At the bottom hinge of a fridge door we need the piece that screws under the door, turns on the pin and stops the door at 120 degrees.

Datum: the hinge axis at the door's underside, seen from above, door shut. The door runs to the left and the cabinet is behind. The pin is 15 and runs in a flanged bush, 17 outside, flange 1 thick and 23 across. A tapped M6 strip in the door has holes 24 and 90 left of the axis.

Below is a fixed arm, its top face 9 under the door. On it stands a block 5 high, reaching from 7 left to 7 right of the axis and starting 21 behind it. You have 20 to the right and 24 to the front.

At the axis a spring pushes down with up to 540 N, and the 23 kg door rests on the bush. Someone may lean on the open door with 100 N, 675 from the axis. We need 2,000 a year.

The gap to the arm is 9 and the bush's flange needs 1, so the plate is 8 thick. S355, laser cut flat and zinc plated, gives bearing, mounting and stop in one piece.

The outline is a slot shape 40 wide. Its round end of radius 20 clears the block by 1. A lug beyond it reaches 27 along a face set back 120 degrees from the block's right side, so at full opening the two faces meet flat. They touch over 6 x 4. A lean of 100 N makes 67 N m, which at a radius of 24 is 2.8 kN, or about 117 MPa.

The screws are countersunk from below, because the arm passes 1 under the plate. The spring bends the plate about the nearer screw with 540 x 24 = 13 N m, roughly 40 MPa, before the door's weight relieves it. The 17 hole takes the bush as a press fit. The laser alone does not hold that, so the hole is cut at 16 and bored to 17 H7 after plating.

The part in FreeCAD (millimetres):

```python
"""Pivot plate, seen from above, on the hinge axis. z = 0 is its underside, 8 below the door's."""

import math

import FreeCAD as App
import Part
from FreeCAD import Vector

NUT_PITCH = 66
SWING = 120
ARM_T = 8
BUSH_D = 17
SUNK_D = 13.44
PLATE_R = 20
LUG_REACH = 27
STOP_FACE = 7
TUBE = 30
PIVOT_SCREWS = [Vector(-TUBE / 2 - NUT_PITCH / 2 - 9 + x, 0, 0) for x in (-NUT_PITCH / 2, NUT_PITCH / 2)]


def sink(shape, seats):
    """Countersunk holes for M6."""
    for seat in seats:
        shape = shape.cut(Part.makeCylinder(3.3, ARM_T, seat))
        shape = shape.cut(Part.makeCone(SUNK_D / 2, 0, SUNK_D / 2, seat))
    return shape


# the lug that meets the stop
swing = App.Rotation(Vector(0, 0, 1), -SWING)
lug_tip = swing.multVec(Vector(STOP_FACE, LUG_REACH, 0))
lug_root = swing.multVec(Vector(STOP_FACE, math.sqrt(PLATE_R**2 - STOP_FACE**2), 0))

lower = Part.makePolygon([
    Vector(-84, -PLATE_R, 0), Vector(0, -PLATE_R, 0), Vector(6, -24, 0), Vector(17, -24, 0), lug_tip, lug_root])
outline = Part.Wire([
    *lower.Edges,
    Part.Arc(lug_root, Vector(PLATE_R, 0, 0), Vector(0, PLATE_R, 0)).toShape(),
    Part.LineSegment(Vector(0, PLATE_R, 0), Vector(-84, PLATE_R, 0)).toShape(),
    Part.Arc(Vector(-84, PLATE_R, 0), Vector(-84 - PLATE_R, 0, 0), Vector(-84, -PLATE_R, 0)).toShape(),
])

plate = Part.Face(outline).extrude(Vector(0, 0, ARM_T))
plate = plate.cut(Part.makeCylinder(BUSH_D / 2, ARM_T))
result = sink(plate, PIVOT_SCREWS)
Part.show(result)
```
